A benchtop laboratory robot needs a skirt that hides its base plate and closes the gap around what stands on it; 150 a year, with little money for tooling. Measured from the bench and the machine's centre line, with y to the rear, the base plate spans x ±188 and y -91 to 263 mm, from 12 to 22 mm high, and M3 screws come up through it at x ±179, y -20 and 200. An inner cover, 340.7 mm wide and y -86.3 to 110.3 at its foot, must drop through from above after the skirt is on; behind it stands a tower with bowed sides, 100 mm from the centre line at y 89, 123 at y 175 and 125 at y 263. The tower's back is at y 264.5. A moving deck passes overhead at 99 mm, and the skirt carries no load.

At 150 a year an injection mould of this size can't be paid for, so the plinth is thermoformed from ABS, with a 3 mm wall, and painted. The sides have 3° of draft to leave the tool, and the upper edges are rounded to 5 mm.

It measures 390 x 368 mm at the foot, about 4 mm clear of the base plate all round. The top is an arch of 540 mm radius, from 31 mm at the sides to 67 in the middle, well under the deck. Curvature stiffens the sheet, and its underside takes bonded blocks for the four screws.

One routed opening serves both the inner cover and the tower. It leaves 1.2 mm a side round the inner cover's foot as that drops through, and 0.75 to 1 mm along the tower's bowed sides. The price is at the rear, where the opening pares the upper back wall to under 2 mm and leaves a thin edge in the rounding.

The part in CadQuery (millimetres):

```python
"""Plinth."""

import math
import cadquery as cq

FOOT_H = 12
BASE_Z = (FOOT_H, 22)
PLINTH_X, PLINTH_Y, PLINTH_TOP, PLINTH_ARCH, PLINTH_WALL = 195, (-98, 270), 67, 540, 3
STAGE_X = 168
STAGE_Y = (-84, 108)
DRAFT = 3  # of the formed covers
SEAM = 1  # between covers
STAGE_GAP = 1.2  # round the foot of the inner cover (the stage) as it drops through the plinth
COVER_SIDE = [(100, 89), (123, 175), (125, 263)]  # the arc of the tower's right side


def mid(span):
    return (span[0] + span[1]) / 2


def size(span):
    return span[1] - span[0]


def slope(angle):
    return math.tan(math.radians(angle))


def cover_plan(inset=0.0):
    """The tower's right side in plan, as three points of an arc."""
    return [(x - inset, y) for x, y in COVER_SIDE]


def plinth_body(inset):
    """A drafted block under an arch; inset gives the room inside it, which is the forming tool."""
    arch = (
        cq.Workplane("XZ", origin=(0, mid(PLINTH_Y) + 200, 0))
        .center(0, PLINTH_TOP - PLINTH_ARCH)
        .circle(PLINTH_ARCH - inset)
        .extrude(400)
    )
    return (
        cq.Workplane("XY", origin=(0, mid(PLINTH_Y), FOOT_H))
        .rect(2 * (PLINTH_X - inset), size(PLINTH_Y) - 2 * inset)
        .extrude(PLINTH_TOP - FOOT_H + 1, taper=DRAFT)
        .intersect(arch)
        .edges("not <Z")
        .fillet(5 - inset)
    )


def plinth_opening():
    """Round the inner cover and the tower."""
    (x0, y0), (x1, y1), (x2, y2) = cover_plan(-SEAM)
    gap = (PLINTH_TOP - BASE_Z[1]) * slope(DRAFT) + STAGE_GAP
    stage_x, front, back = STAGE_X + gap, STAGE_Y[0] - gap, STAGE_Y[1] + gap
    return (
        cq.Workplane("XY", origin=(0, 0, BASE_Z[1]))
        .moveTo(-stage_x, front)
        .lineTo(stage_x, front)
        .lineTo(stage_x, back)
        .lineTo(x0 + 8, back)
        .threePointArc((x1, y1), (x2, y2 - 3))
        .threePointArc((x2 - 1.5, y2 + 1.2), (x2 - 5.5, y2 + 2.6))
        .lineTo(-(x2 - 5.5), y2 + 2.6)
        .threePointArc((-(x2 - 1.5), y2 + 1.2), (-x2, y2 - 3))
        .threePointArc((-x1, y1), (-(x0 + 8), back))
        .lineTo(-stage_x, back)
        .close()
        .extrude(PLINTH_TOP + 1 - BASE_Z[1])
        .edges("|Z")
        .edges("<X or >X")
        .fillet(4.2)
    )


result = plinth_body(0).cut(plinth_body(PLINTH_WALL)).cut(plinth_opening())
```
